- Conducting screen under and round a hot wafer chuck. It is held at the chuck's potential, so that little current leaks from the chuck.
- Datum: this piece's underside, z = 0, and the chuck's axis.
- Above: a ceramic disc, Ø158 × 2, then the chuck, also Ø158. 250 W must pass up through this piece. The chuck's underside is to lie at z = 4, and the screen must lap its side.
- Below: a bonded foil heater, Ø130, and three ceramic rings, Ø12, on radius 72 at 90, 210 and 330°. M4 plastic screws pass through all.
- Outside: an earthed dish of Ø168 inside, its rim at z = 6. A notch in its wall, 24 wide at 48° and open from z = -1.5 up, clears this piece's wire tag and screw head, which stand out 2.3 mm. Keep at least 1 mm of air at 200 V.
- Three Ø3 pins pass at radius 32, same angles.
- One M2 wire tag on the side at 44°.
- Up to 130 °C. 100 a year.

The piece must conduct heat and current and stay flat, so it is a shallow dish milled from 6061 plate. Its underside is faced first and held by vacuum while the inside is hollowed. It stays bare, since anodising would insulate the wire tag.

The floor is 2 mm, which puts the chuck's underside at 2 + 2 = 4 mm. It costs the heater almost nothing: 250 W over the foil's 0.0133 m² drops 0.2 K across 2 mm of aluminium.

The skirt is 2 mm thick and rises to 6 mm, so it laps the chuck's side by 2 mm and ends level with the outer dish. At 165 mm outside and 161 mm inside, it has 1.5 mm of air to both neighbours.

The screws pass 4.5 mm holes and the lift pins 5 mm holes, which leaves room for expansion. The M2 thread sits in the skirt at z = 3.5.

The part in build123d (millimetres):

```python
"""Chuck guard."""

import math
from build123d import *

UP = (0, 0, 1)
CUT = Mode.SUBTRACT


def polar(radius, angle, z=0):
    return (radius * math.cos(math.radians(angle)), radius * math.sin(math.radians(angle)), z)


CLEAR = {3: 3.4, 4: 4.5, 5: 5.5, 6: 6.6, 8: 9, 10: 11}
Z_PLATE_Z = 69
Z_PLATE_T = 7.5
PLATE_T = 8
THETA_GAP = 0.5
Z_PLATE_TOP = Z_PLATE_Z + Z_PLATE_T
THETA_Z = Z_PLATE_TOP + THETA_GAP
CHUCK_D, CHUCK_T, DISH_T, INSULATOR_T, ISOLATOR_T, SKIRT_GAP = 158, 14, 2, 4.5, 2, 1.5
SHIELD_Z = THETA_Z + PLATE_T
GUARD_Z = SHIELD_Z + DISH_T + INSULATOR_T
CHUCK_Z = GUARD_Z + DISH_T + ISOLATOR_T
CHUCK_SCREWS = [polar(72, a) for a in (90, 210, 330)]
GUARD_D = CHUCK_D + 2 * (SKIRT_GAP + DISH_T)
SHIELD_D, SKIRT_TOP = GUARD_D + 2 * (SKIRT_GAP + DISH_T), CHUCK_Z + 2
WAFER_PIN_HOLE = 5
WAFER_PINS = [polar(32, a) for a in (90, 210, 330)]
LUG_SCREW = 2
LUGS = {"force": (CHUCK_D / 2, 44, CHUCK_Z + CHUCK_T / 2), "guard": (GUARD_D / 2, 44, SKIRT_TOP - 2.5), "shield": (SHIELD_D / 2, 33, SHIELD_Z + 5)}  # radius, angle, height


def facing(at, way=UP, x=None):
    """The place at a point whose z axis looks the given way."""
    return Location(Plane(Vector(*at), x_dir=x, z_dir=way))


def bosses(d, points, way, length, mode=Mode.ADD):
    with Locations(*[facing(p, way) for p in points]):
        Cylinder(d / 2, length, align=(Align.CENTER, Align.CENTER, Align.MIN), mode=mode)


def holes(d, points, way, depth):
    bosses(d, points, way, depth, CUT)


def disc(d, z0, z1, mode=Mode.ADD):
    bosses(d, [(0, 0, z0)], UP, z1 - z0, mode)


def lug_hole(name, z):
    """Where a lug's screw enters the piece whose underside lies at z, and its way in."""
    r, angle, height = LUGS[name]
    return [polar(r, angle, height - z)], polar(-1, angle)


def dish(outside, z, lug):
    disc(outside, 0, SKIRT_TOP - z)
    disc(outside - 2 * DISH_T, DISH_T, SKIRT_TOP - z, CUT)
    holes(CLEAR[4], CHUCK_SCREWS, UP, DISH_T)
    holes(WAFER_PIN_HOLE, WAFER_PINS, UP, DISH_T)
    holes(LUG_SCREW, *lug_hole(lug, z), DISH_T + 0.5)


with BuildPart() as guard:
    dish(GUARD_D, GUARD_Z, "guard")

result = guard.part
```
